Design the upper piece of a battery cell's negative terminal. It links a copper foot, which comes up through the lid, to the module's busbar. Take heights from the lid's top face.

- Foot: copper, 20.4 mm across, with a flat top at +2.5 mm. The joint must carry the full current for the cell's life.
- Busbar: aluminium, laser welded on at +5.4 mm, over a flat at least 16 mm across.
- Collar: plastic, moulded round foot and upper piece after they are joined, up to +5.1 mm. It must hold both down against 850 N from below.
- The lid's metal ring, 22.4 mm in bore, surrounds the foot and this piece up to +4.3 mm. Keep 1 mm of plastic between.
- Current is 250 A, with 500 A for 30 s.
- No electrolyte reaches this piece.
- 1,000,000 are needed a year.

The busbar is aluminium, so this piece is too: 1050-H14, which conducts well. That moves the difficult copper-to-aluminium joint into our own factory, where friction welding makes it over the full face.

The foot is welded to the end of an aluminium bar. Then the bar is turned and this piece is parted off. Turning after the weld removes the flash and brings the piece to the foot's 20.4 mm, which keeps 1 mm of plastic to the lid's ring.

The first 1 mm, up to +3.5, stays at 20.4 mm. Above that it steps in to 19 mm. The collar covers this step by 1.6 mm and holds the terminal down: 850 N on 43 mm² is 20 MPa.

The 19 mm section has 284 mm², or 1.8 A/mm² at 500 A. A 0.3 mm radius on the top rim leaves an 18.4 mm flat for the busbar.

The part in build123d (millimetres):

```python
"""Negative pole."""

from build123d import *

POLE_TOP = 5.4
LID = 2
PAD_H = 1
RECESS = 0.3
RING = 2.5
RING_Z = PAD_H - LID + RECESS
GLAND = 2
FACE_D, EDGE_R = 19, 0.3
FLANGE_D, FLANGE_Z, FLANGE_TOP = 20.4, RING_Z + GLAND, 3.5
STEM_D = 14  # the foot's stem, down to LINK_Z; the last line cuts the foot away
COPPER_TOP = 2.5  # only copper is wetted on the negative pole
TRAY = 1.2
TRAY_Z = -LID - 0.2
CUP_H = TRAY_Z - RING_Z + RING
RIM_H = 0.5
STEM_PROUD = 0.3
LINK_Z = TRAY_Z - CUP_H - TRAY - RIM_H - STEM_PROUD


def make_positive_pole():
    with BuildPart() as post:
        for d, end in ((FLANGE_D, FLANGE_TOP), (FACE_D, POLE_TOP), (STEM_D, LINK_Z)):
            with BuildSketch(Plane.XY.offset(FLANGE_Z)):
                Circle(d / 2)
            extrude(amount=end - FLANGE_Z)
        rims = post.edges().filter_by(GeomType.CIRCLE).sort_by(Axis.Z)
        fillet([rims[0], rims[-1]], EDGE_R)
    return post.part


result = split(make_positive_pole(), Plane.XY.offset(COPPER_TOP), Keep.TOP)
```
